- What it does: supports a moving conveyor belt, which slides over it all day at 0.35 m/s.
- Datum: the conveyor's centre line and the middle of its length.
- Side rails: 3,210 mm long, with inner faces 300 mm apart. Each has a groove 4 mm deep and 2.3 mm high, open at the rail's ends until the end rollers' blocks are screwed on there and close it; the grooves' lower faces are 28.1 mm above the rollers' axis.
- Cross rods: their tops lie 28 mm above that axis, at the middle and at 780 and 1,550 mm on either side.
- Belt: PVC-coated fabric, 290 mm wide. Its underside runs level with the rollers' tops, 30 mm above their axis.
- Load: packs of up to 3 kg on 200 × 200 mm.
- The bed must come out with the rails in place. Two pieces share the length; 120 a year.

The bed needs a hard, smooth, rust-free face, because the belt rubs on it all day and would wear off paint. Plain 304 stainless sheet of 1.9 mm gives that without coating. Lying on the grooves' lower faces, its top is at 30 mm, level with the rollers, and 0.4 mm of height is left for sliding it in.

Each piece is a laser-cut rectangle of 307.2 × 1,604.5 mm. The grooves' floors are 308 apart, so even pushed fully to one side the sheet keeps 3.2 mm in the other groove. No screws are needed, and none can catch the belt; the end rollers' blocks keep it from dragging the sheets out of the grooves. The two halves slide in from opposite ends and meet with a 0.5 mm gap over the middle rod, which supports the joint.

A 3 kg pack, taken as a point load on a strip 200 mm wide, bends the sheet by about 0.8 mm across the 300 mm span. The corners are rounded to 2 mm, so that they enter the grooves easily.

All edges are broken by 0.3 mm on both faces. Left square and sharp from the laser, they would scrape the belt where it runs onto each half, and could cut the hands that change the bed. At the belt's face this widens the gap between the halves to 1.1 mm, and of the 3.2 mm that a sheet keeps in its groove, 2.9 mm still lies flat.

The part in OpenSCAD (millimetres):

```openscad
// Slider bed, one of two alike. The origin is the middle of its underside: on the conveyor's centre line, 802.5 from the middle of its length, and 28.1 above the rollers' axis. y runs along the conveyor.

$fn = 96;

SHEET = 1.9;
RAIL_L = 3210;
LANE = 300;
BED_W = LANE + 7.2;
BED_L = RAIL_L / 2 - 0.5;
CORNER_R = 2;
EDGE_BREAK = 0.3;  // all round on both faces, for the belt and for hands

// A disc with both rims chamfered.
module chamfered_disc(radius, height, chamfer) {
    rotate_extrude()
        polygon([
            [0, 0],
            [radius - chamfer, 0],
            [radius, chamfer],
            [radius, height - chamfer],
            [radius - chamfer, height],
            [0, height]
        ]);
}

hull()
    for (x = [-1, 1], y = [-1, 1])
        translate([x * (BED_W / 2 - CORNER_R), y * (BED_L / 2 - CORNER_R), 0])
            chamfered_disc(CORNER_R, SHEET, EDGE_BREAK);
```
